The three phases of a servo motor meet in one common point, and this conductor makes it, for 8.1 A a phase with 27 A peaks. On the connection ring's face, with angles from the middle of a 16.4 x 9.4 mm socket 38.3 mm from the centre, it must reach bare 1.2 mm coil ends at 57.8 mm radius and 60, 180 and 300 degrees. Six short links lie on a 46.5 mm circle from 0 to 30, 60 to 90 degrees and so on, longer jumpers run at 52 mm with 1.6 mm of height between them and this piece, and the ring's inner edge is at 33 mm; 10,000 are needed a year.

A closed ring would run through the socket, so the bar is an open arc. At a radius of 36.5 mm it spans 240 degrees, from 45 to 285, and leaves the socket's side free.

Three spokes go outward at 45, 165 and 285 degrees, midway between links, so they never pass over one. They do bridge jumpers, with the 1.6 mm given. At 57.8 mm each spoke turns 15 degrees along the circle to its coil end.

The bar is stamped from 0.8 mm copper in one piece, which saves joints at the star point, and tinned for soldering. The strip is 2 mm wide: 1.6 mm² for 8.1 A is 5.1 A/mm². Its eyes have 1.6 mm holes, which pass the 1.2 mm wire with room for solder.

The part in CadQuery (millimetres):

```python
"""Star bar."""

from math import cos, radians, sin
import cadquery as cq

TEETH = 12
TOOTH_STEP = 360 / TEETH
START_R = 57.8
STRIP_T = 0.8
STRIP_W = 2
EYE_D, EYE_HOLE = 3.4, 1.6
STAR_TRACK = 36.5


def polar(r, angle):
    """A point at an angle from the top, turning counterclockwise."""
    return -r * sin(radians(angle)), r * cos(radians(angle))


STAR_EYES = range(60, 360, 120)
STAR_SPOKES = [a - TOOTH_STEP / 2 for a in STAR_EYES]  # between the links


def arc_strip(r, a0, a1):
    """A flat conductor along an arc from angle a0 up to a1, with round ends."""
    w = STRIP_W / 2
    mid = (a0 + a1) / 2
    (x0, y0), (x1, y1) = polar(r, a0), polar(r, a1)
    dx0, dy0 = polar(w, a0 - 90)
    dx1, dy1 = polar(w, a1 + 90)
    return (
        cq.Workplane("XY")
        .moveTo(*polar(r + w, a0))
        .threePointArc(polar(r + w, mid), polar(r + w, a1))
        .threePointArc((x1 + dx1, y1 + dy1), polar(r - w, a1))
        .threePointArc(polar(r - w, mid), polar(r - w, a0))
        .threePointArc((x0 + dx0, y0 + dy0), polar(r + w, a0))
        .close()
        .extrude(STRIP_T)
    )


def spoke_strip(r0, r1, angle):
    """A flat straight conductor from radius r0 out to r1."""
    return (
        cq.Workplane("XY")
        .moveTo(0, (r0 + r1) / 2)
        .rect(STRIP_W, r1 - r0)
        .extrude(STRIP_T)
        .rotate((0, 0, 0), (0, 0, 1), angle)
    )


eyes = [polar(START_R, a) for a in STAR_EYES]

copper = arc_strip(STAR_TRACK, STAR_SPOKES[0], STAR_SPOKES[-1])
for spoke, a in zip(STAR_SPOKES, STAR_EYES):
    copper = copper.union(spoke_strip(STAR_TRACK, START_R, spoke))
    copper = copper.union(arc_strip(START_R, spoke, a))

copper = copper.union(cq.Workplane("XY").pushPoints(eyes).circle(EYE_D / 2).extrude(STRIP_T))

result = copper.cut(cq.Workplane("XY").pushPoints(eyes).circle(EYE_HOLE / 2).extrude(STRIP_T))
```
